A touch pendant lies on a console face that slopes at 31°. It needs a holder at its lower edge that keeps it from sliding or tipping forward, yet lets the operator lift it out with one hand.

The pendant is 264 mm wide, 218 mm long and 40 mm thick, and weighs 0.8 kg. Its glass starts 11 mm above the lower edge. The face below it is free for 50 mm down to the buttons' bezels. The console is 2 mm sheet, with two 4.5 mm holes 110 mm apart, on a line 14 mm below the pendant's edge. Lock nuts go behind them.

The holder is handled many times a shift and wiped with detergent. We need 100 a year.

The pendant pushes down the slope with only 0.8 × 9.81 × sin 31° = 4 N, so a bent strip is strong enough. What matters is a sure hold and edges that don't scratch.

Two bends in 2 mm 304 make a foot, a wall and a lip. The foot runs 22 mm down the slope and carries the two 4.5 mm holes. The wall stops the pendant. The lip starts 40.5 mm above the console's face, which leaves half a millimetre over the 40 mm case, and reaches 14 mm over it. To take the pendant out, the operator slides it up the slope by that much.

The lip covers the lowest 3 mm of glass, which I accept for the firmer hold. At 150 mm wide, the holder leaves 57 mm of the pendant free at each side for the fingers. The piece is small enough to tumble, which rounds every edge. But the lip's two free corners are drawn square, and tumbling leaves them pointed, right beside the fingers. Before it is made, the four corners of the blank must get a radius of 5 mm. Stainless steel needs no coating that handling could wear off.

The model, in FreeCAD:

```python
"""Cradle. The pendant's lower edge stands against its wall, under its lip."""

import FreeCAD as App
import Part
from FreeCAD import Vector

SKIN = 2
PENDANT = (264, 218, 40)
CRADLE_W = 150
CRADLE_FOOT = 22
CRADLE_LIP = 14
CRADLE_SCREWS = 110
CLEAR = {3: 3.4, 4: 4.5, 5: 5.5, 6: 6.6, 8: 9, 10: 11, 12: 13.5}


def outer_radius(t):
    """Of a bend: sheet takes one thickness inside, plate two."""
    return 2 * t if t <= 3 else 3 * t


def fillet_bends(shape, corners, radius):
    """Rounds the edges along x that pass through the given (y, z) corners."""
    edges = [
        e for e in shape.Edges
        if any(e.CenterOfMass.isEqual(Vector(0, y, z), 1e-4) for y, z in corners)
    ]
    return shape.makeFillet(radius, edges)


def cradle_screws(z):
    return [Vector(side * CRADLE_SCREWS / 2, 8 - CRADLE_FOOT, z) for side in (-1, 1)]


high = PENDANT[2] + 0.5

# Section of the bent sheet: foot, wall and lip
outline = [(-CRADLE_FOOT, 0), (0, 0), (0, high), (CRADLE_LIP, high)]
inner = [(-CRADLE_FOOT, SKIN), (-SKIN, SKIN), (-SKIN, high + SKIN), (CRADLE_LIP, high + SKIN)]
points = [Vector(-CRADLE_W / 2, y, z) for y, z in outline + inner[::-1]]
section = Part.Face(Part.makePolygon(points + points[:1]))
cradle = section.extrude(Vector(CRADLE_W, 0, 0))

cradle = fillet_bends(cradle, [outline[1], inner[2]], outer_radius(SKIN))
cradle = fillet_bends(cradle, [inner[1], outline[2]], outer_radius(SKIN) - SKIN)

for spot in cradle_screws(0):
    cradle = cradle.cut(Part.makeCylinder(CLEAR[4] / 2, SKIN, spot))

result = cradle
Part.show(result)
```
